- Ties the propeller's bell to two bearings in a drone motor. It carries lift and tilt; drive torque bypasses it.
- Datum: the shaft's lower end, heights in mm upward.
- Bearings, 15 bore: lower ring from −0.8 to 4.2, upper from 19 to 24. The upper ring must slide under a spring.
- That spring is a split wave washer, 14.4 bore, between 24 and 24.6. It has to stay on the shaft when the bell comes off.
- Aluminium cover: 15 bore from 24.6 to 33.4, then a recess 17.7 across up to 35. Lift pushes the cover upward.
- Lower end: a retainer held by three M3 screws on a 9 circle, reaching 4.2 in.
- Upper end: a bonded centring pin, 10.96 across and 5 deep.
- Lift 160 N, proof 540 N, tilting moment 10 N m. Mist and rain; keep it light.
- 1,500 a year.

A ring that slides under vibration wears a soft shaft, and rain rusts a plain one. So it is stainless 420, turned, hardened and ground.

The journals are 14.99 mm, which lets the upper ring follow its spring. Above them the seat is 15.04 mm and presses into the cover. A 17.5 mm head stops the cover against lift, and the shaft goes in from above, so the pull never relies on the press. A groove 14.3 mm across keeps the wave washer captive.

From the head I bore it 10.5 mm wide and 24 mm deep, which saves about 17 g. The weakest loaded section is at the groove: 10 N m on 204 mm³ is 49 MPa, low for hardened steel. The bore opens to 11 mm for the pin's last 5 mm, with a step that stops the pin. Three M3 threads, 5 mm deep, take the retainer's screws in the solid lower end.

The model, in build123d:

```python
"""Shaft."""

import math
from build123d import *

HEIGHT = 43
BREAK = 0.2  # broken edges
LEAD_IN = 0.3  # chamfers of bores and spigots
TAP_DRILL = {3: 2.5, 4: 3.3}
DRILL_POINT = 118
BEARING_BORE = 15
BEARING_W = 5
LOWER_BEARING_Z, UPPER_BEARING_Z = 7.2, 27
JOURNAL_D = BEARING_BORE - 0.01  # g6, so that the upper ring follows the wave washer
WAVE_BORE = 14.4
WAVE_FITTED = 0.6
RELIEF_W = 0.7
COLUMN_TOP = UPPER_BEARING_Z + BEARING_W
MOUTH = 0.15  # chamfer of tapped holes
RING_Z = 8.5
RING_H = 23
COVER_Z = RING_Z + RING_H
HUB_FACE = COLUMN_TOP + WAVE_FITTED - COVER_Z
HEAD_SEAT_DEPTH = 1.6
PILOT_L = 0.8
SHAFT_Z = LOWER_BEARING_Z + PILOT_L
HUB_PRESS = 0.04  # twice the reamed bore's H7
HEAD_D, HEAD_T = 17.5, 1.5
HEAD_Z = HEIGHT - HEAD_SEAT_DEPTH - SHAFT_Z
SHAFT_L = HEAD_Z + HEAD_T
WAIST_D, WAIST_FROM, WAIST_TO = 14.6, 5, 18.5
WAVE_GROOVE_D, WAVE_GROOVE = WAVE_BORE - 0.1, 1.5
HUB_SEAT_Z = COVER_Z + HUB_FACE - SHAFT_Z
HOLLOW_D, HOLLOW_DEPTH = 10.5, 24
PLUG_D = 11
PLUG_L = 5
SCREW_D = 3
SCREWS, SCREW_CIRCLE, SCREW_TAP, SCREW_DRILL = 3, 9, 5, 6.5  # off the axis, so that neither way of turning undoes them


def point_length(d):
    return d / 2 / math.tan(math.radians(DRILL_POINT / 2))


def half_section(*corners):
    """A turned outline through (diameter, height) corners, ready to revolve."""
    with BuildSketch(Plane.XZ) as section:
        with BuildLine():
            Polyline([(d / 2, z) for d, z in corners], close=True)
        make_face()
    return section.sketch.faces()


def blind_thread(thread, tapped, drilled):
    """A tapped hole down from z = 0: chamfer, thread, core and drill point."""
    core = TAP_DRILL[thread]
    with BuildPart() as hole:
        revolve(half_section((0, 0), (thread + 2 * MOUTH, 0), (thread, -MOUTH), (thread, -tapped), (core, -tapped), (core, -drilled), (0, -drilled - point_length(core))), Axis.Z)
    return hole.part


d, seat, floor, screw_hole = JOURNAL_D, BEARING_BORE + HUB_PRESS, SHAFT_L - HOLLOW_DEPTH, blind_thread(SCREW_D, SCREW_TAP, SCREW_DRILL)
with BuildPart() as shaft:
    # two journals with a waist between, the wave washer's groove, the hub's press seat, an undercut and the head
    revolve(half_section(
        (0, 0), (d - 2 * LEAD_IN, 0), (d, LEAD_IN), (d, WAIST_FROM), (WAIST_D, WAIST_FROM + 1), (WAIST_D, WAIST_TO - 1), (d, WAIST_TO),
        (d, HUB_SEAT_Z - WAVE_GROOVE), (WAVE_GROOVE_D, HUB_SEAT_Z - WAVE_GROOVE), (WAVE_GROOVE_D, HUB_SEAT_Z), (seat, HUB_SEAT_Z),
        (seat, HEAD_Z - RELIEF_W), (WAIST_D, HEAD_Z - RELIEF_W), (WAIST_D, HEAD_Z),
        (HEAD_D, HEAD_Z), (HEAD_D, SHAFT_L - BREAK), (HEAD_D - 2 * BREAK, SHAFT_L), (0, SHAFT_L)), Axis.Z)
    # the hollow and the pin's seat
    revolve(half_section(
        (0, floor - point_length(HOLLOW_D)), (HOLLOW_D, floor),
        (HOLLOW_D, SHAFT_L - PLUG_L), (PLUG_D, SHAFT_L - PLUG_L), (PLUG_D, SHAFT_L - LEAD_IN), (PLUG_D + 2 * LEAD_IN, SHAFT_L), (0, SHAFT_L)),
        Axis.Z, mode=Mode.SUBTRACT)
    # threads for the retaining screws
    with Locations(Rot(180, 0, 0)), PolarLocations(SCREW_CIRCLE / 2, SCREWS):
        add(screw_hole, mode=Mode.SUBTRACT)

result = shaft.part
```
